- Job: carries a lifting column on its ball nut. The nut sits inside the column, the guided carriage plate outside.
- Datum: screw axis at x = y = 0; nut flange's upper face at z = 0.
- Nut: body 40 mm across, 60 mm up; flange 62 mm below; six M6 screws on 51 mm at ±22.5°, 67.5°, 157.5°, 202.5° and 247.5°, reaching 13 mm in.
- Nut and guides are not aligned by machining: the nut must find its own place within the play of its 6.6 mm flange holes.
- Column wall: y = 95 to 100, with an 86 mm round hole centred at z = 25.
- Carriage: y = 100 to 112, window x ±45, z = −2 to 50. Outer seat at y = 112, x ±70, z = −6 to 56, with M8 threads at x ±54, z = 10 and 40.
- Free space outside to y = 155.
- Load: 2.5 kN upward in work, 7 kN peak.
- 200 a year, dry indoor use.

The load sits 100 mm inside the carriage, so this is a short, deep cantilever. I mill it from 6061-T6 block: so plain a shape gains little from casting, and the nut's seat and the ears can be cut square in one set-up.

The arm is 64 mm wide and 50 mm high. Its diagonal, √(64² + 50²) = 81 mm, passes the 86 mm hole. At the window's edge, 7,000 N × 100 mm / 26,700 mm³ gives 26 MPa.

The top face meets the window's upper edge, so the weight passes by contact and not by screw shear. Ears 128 mm wide and 15 mm thick take four M8 screws. At peak the upper two see about 7,000 × 112 / 40 / 2 = 9.8 kN each.

The bore is 42 mm, 1 mm clear of the nut all round, so only the screws' 0.3 mm of play limits its shift. The nut is set by running it, then tightened. An 11 mm fillet eases each ear into the arm.

The model, in build123d:

```python
"""Nut bracket. The brief's z = 0, the nut's seat, lies at z = 283 here; x and y are the same. It reaches through the carriage into the column. Its ears and the nut's seat are milled in one set-up; the nut has play in its bore, and is not centred by it."""

import functools
import math
from collections import namedtuple
from build123d import *

Y = Vector(0, 1, 0)
Z = Vector(0, 0, 1)
BEAM = 60
BEAM_Z = 83
COLUMN = 200
MAST_T = 20
FACING = 1
DECK_T = MAST_T - FACING
CARRIAGE_T = 15
SEAT_DEPTH = 3
NUT_BORE = 42
NUT_PCD = 51
BEARING_BLOCK = (160, 90, 36)
PILLAR_H = 65
NUT_ARM = 64
NUT_EARS = (128, 15)
NUT_BRACKET_H = 50
NUT_FILLET = 11
DECK_Z = BEAM_Z + BEAM / 2
DECK_TOP = DECK_Z + DECK_T
PILLAR_TOP = DECK_TOP + PILLAR_H
SUPPORT_Z = PILLAR_TOP + BEARING_BLOCK[2]
NUT_Z = SUPPORT_Z + 50
CARRIAGE_Y = COLUMN / 2 + CARRIAGE_T
SEAT_Y = CARRIAGE_Y - SEAT_DEPTH
PITCH = {2: 0.4, 3: 0.5, 4: 0.7, 5: 0.8, 6: 1, 8: 1.25, 10: 1.5, 12: 1.75, 16: 2}
CLEARANCE = {3: 3.4, 4: 4.5, 5: 5.5, 6: 6.6, 8: 9, 10: 11, 12: 13.5, 16: 17.5}
Drilling = namedtuple("Drilling", "at along d depth thread pitch sink recess reamed blind", defaults=(0, 0, 0, None, False, False))


def polar(r, angle, z=0.0):
    return Vector(r * math.cos(math.radians(angle)), r * math.sin(math.radians(angle)), z)


def corners(w, h):
    return [(u * w / 2, v * h / 2) for u in (-1, 1) for v in (-1, 1)]


def plain(points, along, d, depth, **more):
    return [Drilling(Vector(p), along, d, depth, **more) for p in points]


def clear(points, along, m, depth, **more):
    return plain(points, along, CLEARANCE[m], depth, **more)


def tapped(points, along, m, thread, blind=False, pitch=None):
    """Tapped holes; a blind one is drilled three pitches deeper than its thread."""
    pitch = pitch or PITCH[m]
    return plain(points, along, m, thread + 3 * pitch * blind, thread=thread, pitch=pitch, blind=blind)


def tap_drill(hole):
    return round((hole.d - hole.pitch) * 20) / 20


def outline(points, plane=Plane.XY):
    """A sketch through the points, with their corners rounded or chamfered."""
    with BuildSketch(plane) as shape:
        turning = sum(a[0] * b[1] - a[1] * b[0] for a, b in zip(points, [*points[1:], points[0]]))
        Polygon(*[p[:2] for p in points][::1 if turning > 0 else -1], align=None)
        for u, v, size in (p for p in points if len(p) > 2 and p[2]):
            corner = min(shape.vertices(), key=lambda c: math.hypot(c.X - u, c.Y - v))
            fillet(corner, size) if size > 0 else chamfer(corner, -size)
    return shape.sketch


def half_section(profile):
    return outline([(d / 2, *rest) for d, *rest in profile], Plane.XZ)


def turn(profile, mode=Mode.ADD):
    """Revolves a profile of (diameter, z) about z."""
    revolve(half_section(profile), Axis.Z, mode=mode)


@functools.cache
def hole_shape(hole):
    """The room of a hole from z = 0 upward; a thread stands at its major diameter."""
    core, over = tap_drill(hole) if hole.blind and hole.thread else hole.d, 0 if hole.blind else 0.01
    mouth = [(hole.d, 0)]
    if hole.sink:
        mouth = [(hole.sink + 1, -0.5), (hole.d, (hole.sink - hole.d) / 2)]
    if hole.recess:
        mouth = [(hole.recess[0], 0), hole.recess, (hole.d, hole.recess[1])]
    step = [(hole.d, hole.thread), (core, hole.thread)] if core != hole.d else []
    with BuildPart() as room:
        turn([(0, mouth[0][1]), *mouth, *step, (core, hole.depth + over), (0, hole.depth + (over or 0.3 * core))])
    return room.part


def drill(holes):
    add([Plane(h.at, z_dir=h.along) * hole_shape(h._replace(at=None, along=None)) for h in holes], mode=Mode.SUBTRACT)


def rod(at, along, d, length, mode=Mode.ADD):
    add(Solid.make_cylinder(d / 2, length, Plane(at, z_dir=along)), mode=mode)


NUT_BOLTS = [polar(NUT_PCD / 2, 22.5 + side + a) for side in (0, 180) for a in (-45, 0, 45)]  # DIN 69051-5, turned so that the screws' heads pass those of the ball screw's bearing unit below
NUT_HOLES = tapped([p + Z * NUT_Z for p in NUT_BOLTS], Z, 6, 15, blind=True)
EAR_HOLES = clear([(u, SEAT_Y + NUT_EARS[1], NUT_Z + NUT_BRACKET_H / 2 + v) for u, v in corners(NUT_EARS[0] - 20, 30)], -Y, 8, NUT_EARS[1])


def nut_bracket_outline(more=0.0):
    arm, ear, seat = NUT_ARM / 2 + more, NUT_EARS[0] / 2 + more, SEAT_Y - more
    half = [(arm, -arm - 2, 10), (arm, seat, NUT_FILLET - more), (ear, seat, 1), (ear, SEAT_Y + NUT_EARS[1] + more, 1)]
    return outline(half + [(-x, y, r) for x, y, r in half[::-1]], Plane.XY.offset(NUT_Z))


with BuildPart() as bracket:
    extrude(nut_bracket_outline(), NUT_BRACKET_H)
    rod(Z * NUT_Z, Z, NUT_BORE, NUT_BRACKET_H, Mode.SUBTRACT)
    drill(NUT_HOLES + EAR_HOLES)

result = bracket.part
```
